The fork of a swivel castor joins the wheel's axle to the swivel head. Depths are from the mounting face, radii from the swivel axis.

- Loose 6 mm balls hold it from both sides: 28 above it on a 55 mm circle at depth 8, 22 below it on a 44 mm circle at depth 15.5, with 0.05 mm play at each.
- At radius 18 the fixed races leave depths 9.7 to 15.5 free; inside that they close.
- A dust guard sits on a rounded rim: 5 mm radius, top at depth 9.5, radius 32.5.
- Fixing-bolt heads hang to depth 10, from radius 41 outwards.
- An M8 axle bolt, 41 mm off the axis at depth 92.5, clamps a 45 mm sleeve.
- Wheel 125 x 36 mm at the tread; its hub, 44 mm long over the end caps, floats 0.5 mm each way between the legs. Keep 3 mm clear of the tread.

Loads at the axle: 3,140 N up, or 1,570 N up with 785 N backwards. Damp; 100,000 a year.

Both ball tracks must stay true to each other and to the axle, so I make the fork as one shell. It is drawn in stages from 3 mm S355 strip, trimmed, pierced, cased for the balls and zinc plated.

The crown carries the upper track on its top face and the lower track on its underside, each a groove of 3.2 mm radius. Its 36 mm hole ends where the fixed races still leave room.

Outside the rim for the dust guard, a round skirt 76 mm across runs down into two flat legs. It ties them to the crown, so they do not hang from the deck alone. The skirt's lower edge slopes at 47 degrees towards the axle.

The deck over the wheel lies at depth 15, 5 mm below the bolt heads. The legs are 45 mm apart inside, which leaves 4 mm beside the tread of a floated wheel and gives the 44 mm hub its float. The 8.4 mm axle holes are pierced after forming, so that they line up.

The model, in FreeCAD:

```python
"""Fork."""

from math import asin, atan2, cos, radians, sin, tan
import FreeCAD as App
import Part
from FreeCAD import Vector

HEIGHT, OFFSET = 155, 41  # mounting face over the floor; axle from the swivel axis, toward +x
WHEEL_R = 62.5
BALL_D, BALL_PLAY, TRACK = 6, 0.05, 3.2
TRACK_SHIFT = TRACK - BALL_D / 2 - BALL_PLAY  # from a ball's centre to the centre of its wider track
UPPER_R = 27.5
UPPER_Z = -8
LOWER_R = 22
LOWER_Z = -15.5
FORK_T, CROWN_R, SHOULDER, SHOULDER_Z = 3, 37.5, 5, -14.5
SKIRT_R, LEDGE_TOP_Z, LEDGE_FOOT_Z = 38, -16.5, -19.5  # a slight ledge runs round between crown and skirt
CROWN_HOLE, CROWN_DISH_R, CROWN_DISH_Z = 36, 12, -12  # dished before piercing, so the lip turns down
LEG_GAP, DECK_Z, DECK_R, DECK_BEND, BLEND = 45, -15, 48.5, 5, 2
LEG_OUT = LEG_GAP / 2 + FORK_T
AXLE_Z = WHEEL_R - HEIGHT
AXLE_HOLE = 8.4
SKIRT_BACK_Z, SKIRT_SLOPE = -23, 47  # the skirt's lower edge falls from the back to the foot
LEG_TOP_X, FOOT_X, FOOT_Z, FOOT_CORNER = 43.5, 55.5, AXLE_Z - 10, 8
CROWN_BENDS = [(0, CROWN_DISH_Z, 0),
               (CROWN_DISH_R, CROWN_DISH_Z + FORK_T, FORK_T),
               (LOWER_R, LOWER_Z - TRACK_SHIFT, -TRACK - FORK_T),
               (UPPER_R, UPPER_Z + TRACK_SHIFT, TRACK),
               (CROWN_R - SHOULDER, SHOULDER_Z, -SHOULDER),
               (CROWN_R + FORK_T, LEDGE_TOP_Z, FORK_T),
               (SKIRT_R - SHOULDER, LEDGE_FOOT_Z, -SHOULDER),
               (SKIRT_R, -HEIGHT, 0)]


def under(bends, depth=0):
    """The round body that fills a pressing from below, up to depth under its top face."""
    circles = [(Vector(r, 0, z), radius + depth) for r, z, radius in bends]
    flats = []
    for (a, ra), (b, rb) in zip(circles, circles[1:]):
        slope = atan2((b - a).z, (b - a).x) - asin((rb - ra) / (b - a).Length)
        down = Vector(sin(slope), 0, -cos(slope))
        flats.append((a + down * ra, b + down * rb))
    start, end = flats[0][0], flats[-1][1]
    outline = [Part.LineSegment(*flats[0]).toShape()]
    for (_, p), (first, last), (centre, radius) in zip(flats, flats[1:], circles[1:]):
        middle = centre + ((p - centre) + (first - centre)).normalize() * abs(radius)
        outline.append(Part.Arc(p, middle, first).toShape())
        outline.append(Part.LineSegment(first, last).toShape())
    outline += Part.makePolygon([end, Vector(0, 0, -HEIGHT), start]).Edges
    return Part.Face(Part.Wire(outline)).revolve(Vector(0, 0, 0), Vector(0, 0, 1), 360)


def fork_form(depth=0):
    """The drawn fork before trimming, filled up to depth under its outer face: a round cup with a square nose."""
    half_width, top = LEG_OUT - depth, DECK_Z - depth
    nose = Part.makeBox(2 * SKIRT_R, 2 * half_width, HEIGHT + top, Vector(0, -half_width, -HEIGHT))
    bends = [e for e in nose.Edges if e.CenterOfMass.z > top - 1 and abs(e.CenterOfMass.y) > 1]
    nose = nose.makeFillet(DECK_BEND - depth, bends)

    def on_seam(edge):
        """Whether the edge is one where the nose meets the cup."""
        centre, box = edge.CenterOfMass, edge.BoundBox
        off_middle = max(abs(box.YMin), abs(box.YMax)) > 1  # leaves out the cup's own edges at y = 0
        return 1 < centre.x < SKIRT_R and 1 - HEIGHT < centre.z < 0 and off_middle

    form = under(CROWN_BENDS, depth).fuse(nose).removeSplitter()
    return form.makeFillet(BLEND + depth, [e for e in form.Edges if on_seam(e)])


heel_x = (SKIRT_BACK_Z - FOOT_Z) / tan(radians(SKIRT_SLOPE)) - SKIRT_R
back = (-SKIRT_R - cos(radians(SKIRT_SLOPE)), SKIRT_BACK_Z + sin(radians(SKIRT_SLOPE)))

# outline of skirt and legs
corners = [(back[0], 0), back, (heel_x, FOOT_Z), (FOOT_X, FOOT_Z),
           (LEG_TOP_X, DECK_Z - DECK_BEND), (LEG_TOP_X, 0), (back[0], 0)]
side = Part.Face(Part.makePolygon([Vector(x, -SKIRT_R - 1, z) for x, z in corners]))
side = side.extrude(Vector(0, 2 * (SKIRT_R + 1), 0))
side = side.makeFillet(FOOT_CORNER, [e for e in side.Edges
                                     if e.CenterOfMass.z < FOOT_Z + 0.1 and abs(e.CenterOfMass.y) < 1])
axle = Part.makeCylinder(AXLE_HOLE / 2, 2 * (SKIRT_R + 2),
                         Vector(OFFSET, -SKIRT_R - 2, AXLE_Z), Vector(0, 1, 0))

# round front edge of the deck
lip_start = Vector(LEG_TOP_X, DECK_BEND - LEG_OUT, 0)
lip_end = Vector(LEG_TOP_X, LEG_OUT - DECK_BEND, 0)
lip = Part.Face(Part.Wire([
    Part.Arc(lip_start, Vector(DECK_R, 0, 0), lip_end).toShape(),
    Part.LineSegment(lip_end, lip_start).toShape(),
])).extrude(Vector(0, 0, DECK_Z - DECK_BEND))

fork = (
    side.cut(axle)
    .fuse(lip)
    .common(fork_form())
    .cut(fork_form(FORK_T))
    .cut(Part.makeCylinder(CROWN_HOLE / 2, HEIGHT, Vector(0, 0, -HEIGHT)))
    .removeSplitter()
)

result = fork
Part.show(result)
```
